An infusion pole of 25 mm tube has to stand upright at the side of a patient trolley and lift out by hand. A bracket, an 8 mm steel plate on edge, offers an upright edge 56 mm high, 15 mm from the pole's axis, and a ledge that reaches under the pole as far as that axis. The ledge is the datum and carries the pole's weight. From 60 mm up, the deck's edge passes 18 mm from the pole's axis. The pole's 5 kg load may hang 150 mm to one side. Two holders go on each trolley, 4,000 a year, and they are washed often.

A length of 30 x 2 mild steel tube does the whole job. Its 26 mm bore gives the pole 1 mm of play, enough to drop in after coating. Its 15 mm radius passes the deck's edge with 3 mm to spare.

The length of 70 mm limits the lean: 1 mm over 70 is 0.8°. The hanging load is only 50 N × 150 mm = 7.5 N·m, about 6 MPa in this section, so guidance sets the size and strength doesn't.

Both ends stay open. The ledge covers only a strip of the lower one, so water runs out and a brush passes through. The tube is sawn square, welded along the bracket's upright edge and powder coated with the frame.

CAD program (OpenSCAD, mm):

```openscad
// Pole socket. The ledge is at z = 700; the pole's axis is the z axis.

$fn = 96;

pole = [30, 2];
pole_z = [700, 770];

diameter = pole[0];
wall = pole[1];
start = pole_z[0];
end = pole_z[1];

eps = 0.01;

// round tube along z
translate([0, 0, start])
    difference() {
        cylinder(d = diameter, h = end - start);
        translate([0, 0, -eps])
            cylinder(d = diameter - 2 * wall, h = end - start + 2 * eps);
    }
```
